This stud joins a stabilizer link to a car's suspension. Heights are from the ball's centre, towards the thread.

- Ball: 22 mm, in a plastic seat that bears from 38 degrees below the equator to 30 above. A grease chamber lies under it, with its floor at -11 mm.
- The steel mouth round the neck is 21.2 mm wide, its edge chamfered 0.7 mm from 11.3 to 12 mm up. The stud must tilt 18 degrees every way.
- A rubber boot's cuff, 12.5 mm in bore and 6.5 mm high, starts at 18.5 mm. It needs 1.5 mm of stretch a side and 0.5 mm of squeeze endways.
- The mounting face is at most 35 mm up. It meets a part 10 to 12 mm thick with a 12.2 to 12.5 mm hole, under an M12 x 1.75 locking nut up to 15 mm high, at 90 to 110 Nm.
- Hand tools must stop it turning from either side.
- Load: 2.5 kN sideways at the ball, reversing millions of times.
- Salt spray; 200,000 a year.

Bending rules this part, so I keep it short and let the neck grow with the moment. It is 11.5 mm across up to 12.5 mm, then widens along a 6 mm radius. The neck's worst section sees 2500 x 13.3 / 153 = 217 MPa. That calls for 42CrMo4, quenched and tempered.

The same radius meets the steel mouth at 20.3 degrees of tilt.

The boot's land is 15.5 mm across and 6 mm long, between a ridge and the collar, with 1.5 mm corner radii to spare the steel. The collar's face, at 31.5 mm, takes the clamping. Flats 17.8 mm apart suit an 18 mm spanner, and the tip's socket a 5 mm key.

The blank is cold headed and the thread rolled on a 10.75 mm shank. Neck and land are undercuts, so they are turned. The ball is ground after hardening, and zinc flake covers the rest. The ball's end is cut flat at -9.3 mm, to leave room for grease.

The model, in OpenSCAD:

```openscad
// Ball stud.

$fn = 96;

THREAD_D = 12;  // M12 x 1.75 6g, for a hole of 12.2 to 12.5 in the part it is bolted to
SHANK_D = 10.75;  // rolling blank: mid 6g pitch diameter (10.68 to 10.83), which leaves room for the coat
SHANK_L = 32;
RUN_OUT = 3;
TIP_CHAMFER = 1;
SOCKET_AF = 5.1;  // ISO 4762 socket (5.02 to 5.14) for a 5 mm key
SOCKET_DEPTH = 6;
SOCKET_MOUTH_D = 7;
COLLAR_D = 20;
COLLAR_Z = 24.5;
COLLAR_H = 7;
COLLAR_AF = 17.8;  // for an ISO 272 spanner of 18
COLLAR_CHAMFER = 0.6;
COLLAR_R = 0.4;
STEP_R = 0.8;
BALL_D = 22;
BALL_END_Z = -9.3;  // the flat stays over the grease chamber at full tilt
BALL_END_R = 1.5;
NECK_D = 11.5;
NECK_R = 3;
NECK_TOP = 12.5;
BLEND_R = 6;  // from here the neck grows with its bending moment
RIDGE_D = 18.5;  // keeps the boot on its land
LAND_D = 15.5;
LAND_Z = 18.5;
LAND_R = 1.5;
FACE_Z = COLLAR_Z + COLLAR_H;
THREAD_Z = FACE_Z + RUN_OUT;
TIP_Z = FACE_Z + SHANK_L;

eps = 0.01;

// Points of an arc from angle a0 to a1; with inner, its two end points are left out.
function arc(centre, r, a0, a1, inner = false) =
    let (n = max(4, ceil(abs(a1 - a0) / 360 * $fn)), skip = inner ? 1 : 0)
    [for (i = [skip : n - skip])
        let (a = a0 + (a1 - a0) * i / n)
        centre + r * [cos(a), sin(a)]];

// With ball_stock, the ball is not yet ground.
module stud_profile(ball_stock = 0) {
    ball = BALL_D / 2 + ball_stock;
    neck = NECK_D / 2;
    land = LAND_D / 2;
    ridge = RIDGE_D / 2;
    shank = SHANK_D / 2;
    collar = COLLAR_D / 2;
    thread = THREAD_D / 2;

    // centres of the fillets at the two ends of the ball
    end_z = BALL_END_Z + BALL_END_R;
    end_x = sqrt(pow(ball - BALL_END_R, 2) - pow(end_z, 2));
    end_a = atan2(end_z, end_x);
    root_x = neck + NECK_R;
    root_z = sqrt(pow(ball + NECK_R, 2) - pow(root_x, 2));
    root_a = atan2(root_z, root_x);

    blend_a = acos(1 - (ridge - neck) / BLEND_R);

    polygon(concat(
        [[0, BALL_END_Z]],
        arc([end_x, end_z], BALL_END_R, -90, end_a),
        arc([0, 0], ball, end_a, root_a, inner = true),
        arc([root_x, root_z], NECK_R, 180 + root_a, 180),
        arc([neck + BLEND_R, NECK_TOP], BLEND_R, 180, 180 - blend_a),
        arc([land + LAND_R, LAND_Z + LAND_R], LAND_R, 270, 180),
        arc([land + LAND_R, COLLAR_Z - LAND_R], LAND_R, 180, 90),
        [
            [collar - COLLAR_CHAMFER, COLLAR_Z],
            [collar, COLLAR_Z + COLLAR_CHAMFER]
        ],
        arc([collar - COLLAR_R, FACE_Z - COLLAR_R], COLLAR_R, 0, 90),
        arc([shank + STEP_R, FACE_Z + STEP_R], STEP_R, 270, 180),
        [
            [shank, THREAD_Z],
            [thread, THREAD_Z],
            [thread, TIP_Z - TIP_CHAMFER],
            [thread - TIP_CHAMFER, TIP_Z],
            [0, TIP_Z]
        ]
    ));
}

module stud() {
    rotate_extrude()
        stud_profile();
}

// spanner flats
module flats() {
    flat_x = (COLLAR_AF + COLLAR_D) / 2;
    for (x = [flat_x, -flat_x])
        translate([x, 0, FACE_Z - COLLAR_H - LAND_R])
            linear_extrude(COLLAR_H + LAND_R + eps)
                square(COLLAR_D, center = true);
}

// key socket
module socket() {
    translate([0, 0, TIP_Z - SOCKET_DEPTH])
        cylinder(h = SOCKET_DEPTH + eps, d = SOCKET_AF / cos(30), $fn = 6);
}

module mouth() {
    translate([0, 0, TIP_Z - SOCKET_MOUTH_D / 2])
        cylinder(h = SOCKET_MOUTH_D / 2 + eps, r1 = 0, r2 = SOCKET_MOUTH_D / 2 + eps);
}

difference() {
    stud();
    flats();
    socket();
    mouth();
}
```
